The side bay of a vehicle's battery tray needs a roof that also carries switchgear.

- Datum: x inward from the tray wall's outer face, y forward from the rear supports, z up from the heads of their M6 inserts, which stand 1.5 mm above the supports.
- M6 inserts at x 150 and 250, y 0 and 433. A chassis rail stands at x 305.
- The tray wall's top is at z 138.5; the tray's ends are at y −26.5 and 459.5.
- A body wall at x 118 to 120 ends at z 142.5.
- A post of the rig above, 40 mm square, ends at z 140.5, over x 0 to 40 and y 316.5 to 356.5.
- Contactor, 1.5 kg, 100 mm deep: M5 holes at y 59.5 and 193.5, z 63.5. Fuse: M5 holes at y 304.5 and 398.5, z 38.5. Both face the door in the tray wall and are changed through it.
- Isolator and charge inlet, 22 mm barrels, worked from above: x 35, y 236.5 and 11.5.
- Tyre spray from outside.
- Five a year.

The roof has to start low at the supports and finish high on the tray wall, so it becomes a step: a foot, an upright and a top, from one 2 mm aluminium sheet with two bends.

The upright stands 124 mm in from the tray's face. That leaves room for the 100 mm contactor, and puts both units squarely behind the door. Holes of 5 mm take clinch studs, so no one has to reach behind the sheet to change a unit.

The top lies on the tray wall and passes 2 mm under the body wall. Its upper face, at z 140.5, just meets the rig's post, whose outer edge stands over the tray wall. It runs 3 mm past the tray's face. Two 22.5 mm holes take isolator and inlet. The foot stops 6 mm short of the rail and has four 7.5 mm holes, loose enough for a welded frame. Paint protects it from the spray.

The model, in build123d:

```python
"""Left sill, drawn in its place on the vehicle: x points to the right, which is inward here, y forward and z up.

The brief's datum lies at (-550, 363.5, 521.5).
"""

import math
from build123d import *

X, Y, Z = Vector(1, 0, 0), Vector(0, 1, 0), Vector(0, 0, 1)
SIDES = (-1, 1)
CUT = Mode.SUBTRACT
CLEAR = {3: 3.4, 4: 4.5, 5: 5.5, 6: 6.6, 8: 9, 10: 11, 12: 13.5}
LOOSE = {5: 6.5, 6: 7.5, 8: 10}  # holes that meet those of a folded or welded piece
PANEL_HOLE = 22.5
RIVET_HEAD = 1.5
RAIL_X = 225
RAIL_Z = 550
RAIL_W = 40
RAIL_H = 60
RAIL_BOTTOM = RAIL_Z - RAIL_H / 2
DECK_HALF = 430
WALL_T = 2
TRAY_HALF = 550
TRAY_Y = (340, 820)
TRAY_TOP = 660
TRAY_T = 3
SILL_RISER_X = DECK_HALF - 6
SILL_SCREW_X = (300, 400)
TRAY_SHIM_T = 2
SWITCHGEAR = {"Contactor": ((490, 585), (120, 70, 100)), "Main fuse": ((715, 560), (80, 30, 32))}
SILL_UNITS = {"Isolator": (-515, 600), "Charge inlet": (-515, 375)}
CONTROL_AT = (650, 565)
DAMPER_HOLES = (42, 224)


def rounded_edges(points, closed=True):
    """Lines and tangent arcs through corners (u, v) or (u, v, radius)."""
    spots, corners = [Vector(p[0], p[1]) for p in points], []
    for k, p in enumerate(points):
        if len(p) < 3 or not p[2]:
            corners.append((spots[k], None, spots[k]))
            continue
        back, on = (spots[k - 1] - spots[k]).normalized(), (spots[(k + 1) % len(spots)] - spots[k]).normalized()
        half = math.acos(back.dot(on)) / 2
        run = p[2] / math.tan(half)
        corners.append((spots[k] + back * run, spots[k] + (back + on).normalized() * (p[2] / math.sin(half) - p[2]), spots[k] + on * run))
    edges = []
    for k, (start, middle, end) in enumerate(corners):
        if middle is not None:
            edges.append(Edge.make_three_point_arc(start, middle, end))
        following = corners[(k + 1) % len(corners)][0]
        if (closed or k < len(corners) - 1) and (following - end).length > 1e-6:
            edges.append(Edge.make_line(end, following))
    return edges


def outline(points, plane=Plane.XY):
    """A face with those corners, facing as its plane does."""
    area = sum(a[0] * b[1] - b[0] * a[1] for a, b in zip(points, [*points[1:], points[0]]))
    return plane.location * Face(Wire(rounded_edges(points if area > 0 else points[::-1])))


def beside(points, by):
    """The line that runs at a distance to the left of an open one; bends keep their centres."""
    spots = [Vector(p[0], p[1]) for p in points]
    ways = [(b - a).normalized() for a, b in zip(spots, spots[1:])]
    out = []
    for spot, p, a, b in zip(spots, points, [ways[0], *ways], [*ways, ways[-1]]):
        moved = spot + Z.cross(a + b) * (by / (1 + a.dot(b)))
        out.append((moved.X, moved.Y, p[2] - math.copysign(1, a.cross(b).Z) * by) if len(p) > 2 else (moved.X, moved.Y))
    return out


def strip(points, thickness, plane):
    """The section of a bent sheet that lies to the left of a line."""
    return outline([*points, *beside(points, thickness)[::-1]], plane)


def drill(d, spots, way, depth):
    add([Solid.make_cylinder(d / 2, depth, Plane(spot, z_dir=way)) for spot in spots], mode=CUT)


def corners_of(width, length, z=0):
    return [Vector(i * width / 2, j * length / 2, z) for i in SIDES for j in SIDES]


def frame(origin, z, x=None):
    """A place whose own z and x point those ways."""
    return Plane(origin, x_dir=x, z_dir=z).location


def tray_beam_y():
    inset = RAIL_W / 2 + RIVET_HEAD + TRAY_SHIM_T
    return TRAY_Y[0] + inset, TRAY_Y[1] - inset


def bay_wall(side, spot):
    """A place at (y, z) on a sill's riser, facing the door; its own x points forward in the left bay, and down in the right."""
    return frame((side * (SILL_RISER_X + WALL_T), *spot), X * side, Y if side < 0 else -Z)


def ear_spots(size):
    """The holes of an electronic unit's two ears."""
    return [Vector(side * (size[0] / 2 + 7), 0, 0) for side in SIDES]


def switchgear_studs():
    return [(bay_wall(-1, spot) * Pos(p)).position for spot, size in SWITCHGEAR.values() for p in ear_spots(size)]


def damper_spots():
    return [(bay_wall(1, CONTROL_AT) * Pos(p)).position for p in corners_of(*DAMPER_HOLES)]


side = -1

foot = RAIL_BOTTOM + RIVET_HEAD
line = [(RAIL_X + RAIL_W / 2 + 6, foot), (SILL_RISER_X + WALL_T, foot, 2 * WALL_T), (SILL_RISER_X + WALL_T, TRAY_TOP, WALL_T), (TRAY_HALF + TRAY_T, TRAY_TOP)]
section = Plane((0, sum(TRAY_Y) / 2, 0), x_dir=X * side, z_dir=Y * -side)
with BuildPart() as cover:
    extrude(strip(line, WALL_T, section), (TRAY_Y[1] - TRAY_Y[0]) / 2 + TRAY_T, both=True)
    drill(LOOSE[6], [(side * x, y, foot) for x in SILL_SCREW_X for y in tray_beam_y()], Z, WALL_T)
    if side < 0:
        drill(5, switchgear_studs(), X, WALL_T)
        drill(PANEL_HOLE, [(*p, TRAY_TOP) for p in SILL_UNITS.values()], Z, WALL_T)
    else:
        drill(CLEAR[4], damper_spots(), -X, WALL_T)

result = cover.part
```
